This part closes the rear of a reflector telescope's tube and carries the main mirror's cell. Datum: the telescope's rear end, on the tube's axis; distances run forwards.

- The tube is steel, 160 mm outside with a 0.8 mm wall. It ends at 19 mm. Four 4.5 mm holes lie at 24.5 mm, a quarter turn apart.
- The cell is a disc 147.6 mm across, its back at 14.5 mm. With its mirror it weighs about 1 kg.
- Three M4 screws pull the cell back against springs 7 mm across, which need 7 mm of length. They lie on a 52 mm radius, 120 degrees apart, the first 60 degrees from a tube hole.
- Three M4 lock screws push on the cell from behind, on the same radius, 20 degrees further round.
- No screw may stand out behind the datum, since the telescope is set down on this end.
- Dew. 3,000 a year.

A cup does everything here: a rim to protect the tube's end, a spigot to hold it, and a back wall for the cell's screws.

The wall's front face is at 7.5 mm, which leaves the springs their 7 mm. It is 4 mm thick, enough for M4 threads for the lock screws; the pull screws get 4.5 mm clearance holes. Its rear face is sunk 3.5 mm, so 3.1 mm screw heads stay inside the end.

The rim is 162 mm across and covers the tube's edge. The spigot reaches 11 mm into the tube with 0.3 to 0.5 mm of clearance all round, and is about 4 mm thick where four tapped holes take the tube's screws. The bore clears the cell by 0.6 mm at its back, which leaves room to tilt.

Every surface drafts towards one end or the other, so the piece is die-cast in aluminium without slides, then drilled and tapped in a jig and painted black. The closed back keeps dust out but slows the mirror's cooling.

The model, in CadQuery:

```python
"""Rear ring. z = 0 is the telescope's rear end and +z points backwards, so distances forwards are negative."""

import cadquery as cq

TUBE_R = 80
TUBE_T = 0.8
RIM_R, RIM_L, RIM_SPIGOT, RIM_SCREW, RIM_BORE = 81, 19, 30, 24.5, 74.5
BACK_DEPTH = 3.5
BACK_T = 4
CELL_SCREW_R = 52

machined = True

fit = TUBE_R - TUBE_T - 0.3
floor = -BACK_DEPTH - BACK_T  # back wall

ring = (
    cq.Workplane("XZ")
    .polyline([
        (RIM_R - 0.5, 0), (RIM_R, -RIM_L), (fit, -RIM_L), (fit - 0.2, -RIM_SPIGOT),
        (RIM_BORE + 0.25, -RIM_SPIGOT), (RIM_BORE - 0.25, floor), (0, floor), (0, -BACK_DEPTH),
        (RIM_BORE + 2, -BACK_DEPTH), (RIM_BORE + 2.4, 0),
    ])
    .close()
    .revolve(360, (0, 0, 0), (0, 1, 0))
)

# outer rim edge, then the edges of the recess and the back wall
ring = ring.edges(">Z").edges(cq.selectors.RadiusNthSelector(-1)).fillet(1.6)
ring = (
    ring.edges("%CIRCLE")
    .filter(lambda e: RIM_BORE - 0.5 < e.radius() < RIM_BORE + 2.5 and e.Center().z > floor - 0.5)
    .fillet(1)
)

if machined:
    # rim screws, straight across the spigot
    for plane in ("XZ", "YZ"):
        ring = ring.cut(cq.Workplane(plane).center(0, -RIM_SCREW).circle(4 / 2).extrude(RIM_R, both=True))

    # pull screws and lock screws, through the back wall
    for d, angle in ((4.5, 60), (4, 40)):
        ring = ring.cut(
            cq.Workplane("XY").polarArray(CELL_SCREW_R, angle, 360, 3).circle(d / 2).extrude(floor - 1)
        )

result = ring
```
